On the left of a small rover's nose, a cover must close the space beside the arm and take a bump at 0.3 m/s from a chair leg that passes between the front wheels. Measured from the rocker axis at mid-width (x rearward, left is -y, z up), it stands on one frame tab at (-104, -50, 3), with a 9.6 mm recess 2 mm deep and an M3 screw from below, and on a 4 mm peg at (-156, -70.6) that rises 4 mm from the frame's top at z = -14. The frame's nose bar runs from y = -43 outward and ends at x = -180, the top of its side rail, outboard of y = -68, climbs from z = -14 at x = -144 to z = 25 at x = -94.5, where the next cover begins, the arm moves inboard of y = -37 and at the nose bar inboard of y = -24, and an elbow servo lies below, its top at z = -19; the need is 30 a year, for dry use.

With one screw the cover could turn about it. A lug with a blind hole therefore sits on the frame's peg, 56 mm away, and stops that. The screw's boss hangs from the roof into the tab's recess and holds a threaded insert.

A hard bump should end on the frame and not on the screw alone. The front edge grows into a lip that hooks over the nose bar with 0.3 mm of play, so a hard push from ahead bends the shell that little and then goes into the bar. That holds outboard of y = -43, where the bar begins. The lip reaches in to y = -26, so 17 of the 22 mm of its foremost face overhang the bar's end, and a leg that hits there levers the cover about that end, against the peg and the screw. Whether they hold is open: before the year's covers are printed, drive the rover at 0.3 m/s with that overhang against a chair leg.

The shell is PLA with 2 mm walls. Its roof falls toward the nose in broad facets. An inner wall at y = -38 closes it toward the arm, and the foot of that wall is cut back above the elbow servo.

It is printed standing on its rear seam. That face is open and flat, and the supports come out through the open underside. At 30 a year a mould for this shape wouldn't pay.

The part in build123d (millimetres):

```python
"""Front cover left."""

import math
from build123d import *

WALL = 2
SEAM = 0.2
SLIP = 0.3
INSERT_D, INSERT_L = 4, 5
BEAM = 26
BEAM_CHAMFER = BEAM * (1 - math.tan(math.radians(22.5))) / 2
RAIL_PATH, RAIL_BEND = [(-156, -27), (-131.5, -27), (-88, 16.5), (-15, 16.5), (28.5, -27), (45, -27)], 30
RAIL_IN = 68
RAIL_OUT = 84
NOSE_CORNER = (-156, 60)
BODY_Y = 76
NOSE_X = -172
SEAM_X = -94.5
ROOF_Z = 47
DECK_Z = -14
ROOF_CHAMFER = 8.5
NOSE_SLOT_Y = (-38, 32)
NOSE_ROWS = [  # x, then (y, z) of the roof's edge, the shoulder and the crease
    (SEAM_X - SEAM, (BODY_Y - ROOF_CHAMFER, ROOF_Z), (BODY_Y, ROOF_Z - ROOF_CHAMFER), (76.5, 25)),
    (-136, (36, 41), (66, 28.5), (76.5, 2)),
    (-163, (35, 27), (58, 21), (74, -10)),
    (NOSE_X - 0.5, (33, 22.3), (35, 21.8), (56, -12)),
]
BUMPER = [(-166, -5), (-168, -5), (-183, -13), (-186, -20), (-186, -29), (-182, -35), (-166, -35)]
BUMPER_PLANS = {-1: [(-166, -26), (-186, -26), (-186, -48), (-178, -66), (-166, -66)], 1: [(-166, 28), (-177, 28), (-186, 38), (-186, 56), (-166, 56)]}
WALL_RELIEF = [(-163, -15), (-163, -10), (-133, -1), (-120, -1), (-110, -15)]  # the left cover's inner wall stands clear of the elbow servo
COVER_SCREWS = [(-104, 50, -1), (-62, 60, 5), (23, 56, -19)]  # x, y, underside of the frame's tab
TAB_T = 4
COVER_BOSS_D = 9
PEG_AT = (-156, 70.6)
PEG_D = 4
CUT = Mode.SUBTRACT


def side_plane(y):
    """Sketch plane across the rover at y: its coordinates are (x, z)."""
    return Plane.XZ.offset(-y)


def block(xs, ys, zs, mode=Mode.ADD):
    with Locations((sum(xs) / 2, sum(ys) / 2, sum(zs) / 2)):
        Box(*(abs(b - a) for a, b in (xs, ys, zs)), mode=mode)


def round_z(at, d, zs, mode=Mode.ADD):
    with Locations((*at, sum(zs) / 2)):
        Cylinder(d / 2, abs(zs[1] - zs[0]), mode=mode)


def outline(points, radius=0):
    """A polygon, with rounded corners if a radius is given."""
    turn = sum(a[0] * b[1] - a[1] * b[0] for a, b in zip(points, [*points[1:], points[0]]))
    with BuildSketch() as sketch:
        Polygon(*(points if turn > 0 else points[::-1]), align=None)
        if radius:
            fillet(sketch.vertices(), radius)
    return sketch.sketch


def across(sketch, ys, mode=Mode.ADD):
    """Extrudes an (x, z) sketch from one y to the other."""
    extrude(side_plane(min(ys)) * sketch, abs(ys[1] - ys[0]), dir=(0, 1, 0), mode=mode)


def upright(sketch, zs, mode=Mode.ADD):
    """Extrudes an (x, y) sketch from one z to the other."""
    extrude(Plane.XY.offset(min(zs)) * sketch, abs(zs[1] - zs[0]), dir=(0, 0, 1), mode=mode)


def turned_z(profile, at=(0, 0), mode=Mode.ADD):
    """Revolves an (r, z) profile about an upright axis."""
    revolve(Plane((*at, 0), (1, 0, 0), (0, -1, 0)) * outline(profile), Axis((*at, 0), (0, 0, 1)), mode=mode)


def seat(d, mouth, floor):
    """The (r, length) profile of a bore with a lead-in at its mouth."""
    lead = math.copysign(0.5, floor - mouth)
    return [(0, mouth), (d / 2 + 0.5, mouth), (d / 2, mouth + lead), (d / 2, floor), (0, floor)]


def insert_hole(at, mouth, way):
    round_z(at, INSERT_D, (mouth, mouth + way * (INSERT_L + 2)), CUT)


def under_rail(rise):
    """All that lies below the rail's centre line, raised or lowered square to it."""
    deck = RAIL_PATH[0][1]
    with BuildSketch() as region:
        with BuildLine():
            FilletPolyline((-230, deck), *RAIL_PATH[1:-1], (100, deck), radius=RAIL_BEND)
            Polyline((100, deck), (100, -120), (-230, -120), (-230, deck))
        make_face()
        offset(amount=rise, kind=Kind.INTERSECTION)
    return region.sketch


def plan(half, nose, tail, nose_r, tail_r):
    with BuildSketch() as sketch:
        with Locations(((nose + tail) / 2, 0)):
            Rectangle(tail - nose, 2 * half)
        fillet(sketch.vertices().group_by(Axis.X)[0], nose_r)
        fillet(sketch.vertices().group_by(Axis.X)[-1], tail_r)
    return sketch.sketch


def trim_to_frame():
    """Cuts a cover's lower edge to the frame's top."""
    over = under_rail(BEAM / 2 + SEAM)
    for s in (-1, 1):
        across(over, (s * (RAIL_IN - SLIP), s * 90), CUT)
    block((-200, 60), (-90, 90), (-60, DECK_Z + SEAM), CUT)


def column(at, d, zs, within):
    """An upright boss that ends in the wall of a shell."""
    with BuildPart(mode=Mode.PRIVATE) as boss:
        round_z(at, d, zs)
        add(within, mode=Mode.INTERSECT)
    add(boss.part)


def cover_boss(x, y, z, within):
    # Hangs from the roof to the frame's tab and takes an M3 insert
    column((x, y), COVER_BOSS_D, (z + TAB_T, ROOF_Z), within)
    insert_hole((x, y), z + TAB_T, 1)


def peg_lug(within):
    # Sits on the frame's peg, so that a front cover can't turn about its screw
    foot = DECK_Z + SEAM
    column(PEG_AT, PEG_D + 4, (foot, foot + PEG_D + 2), within)
    turned_z(seat(PEG_D + SLIP, foot, foot + PEG_D + 0.4), PEG_AT, CUT)


def nose_shell(inset, slot):
    """The right half of the nose outboard of the arm slot, or with an inset the room in it."""
    with BuildPart() as shape:
        for k, (x, *corners) in enumerate(NOSE_ROWS):
            edge, shoulder, crease = [(y - inset * a, z - inset * b) for (y, z), a, b in zip(corners, (0.4, 0.9, 1.1), (1.15, 0.7, 0.1))]
            with BuildSketch(Plane.YZ.offset(x + inset * (0.5, 0, 0.6, 1.1)[k])):
                add(outline([(20, -30), (crease[0], -30), crease, shoulder, edge, (20, edge[1])]))
        loft(ruled=True)
        upright(plan(BODY_Y - inset, NOSE_X + inset, 0, 16 - inset, 1), (-30, 60), Mode.INTERSECT)
        block((-200, 0), (0, slot + inset), (-40, 60), CUT)
    return shape.part


def bumper(side):
    """The lip that hooks over the frame's nose, drawn on the right."""
    front = NOSE_CORNER[0] - (RAIL_OUT - NOSE_CORNER[1]) - SLIP
    with BuildPart() as lip:
        across(outline(BUMPER), (0, 80))
        upright(outline([(x, abs(y)) for x, y in BUMPER_PLANS[side]]), (-40, 0), Mode.INTERSECT)
        across(outline([(-100, DECK_Z + SEAM), (front + BEAM_CHAMFER, DECK_Z + SEAM), (front, DECK_Z + SEAM - BEAM_CHAMFER), (front, -60), (-100, -60)]), (0, 80), CUT)
    return lip.part


x, y, z = COVER_SCREWS[0]
with BuildPart() as cover:
    add(nose_shell(0, -NOSE_SLOT_Y[0]))
    trim_to_frame()
    add(bumper(-1))
    add(nose_shell(WALL, -NOSE_SLOT_Y[0]), mode=CUT)
    across(outline(WALL_RELIEF), (0, WALL - NOSE_SLOT_Y[0] + 1), CUT)
    cover_boss(x, y, z, nose_shell(WALL / 2, -NOSE_SLOT_Y[0]))
    peg_lug(nose_shell(WALL / 4, -NOSE_SLOT_Y[0]))
    mirror(about=Plane.XZ, mode=Mode.REPLACE)

result = cover.part
```
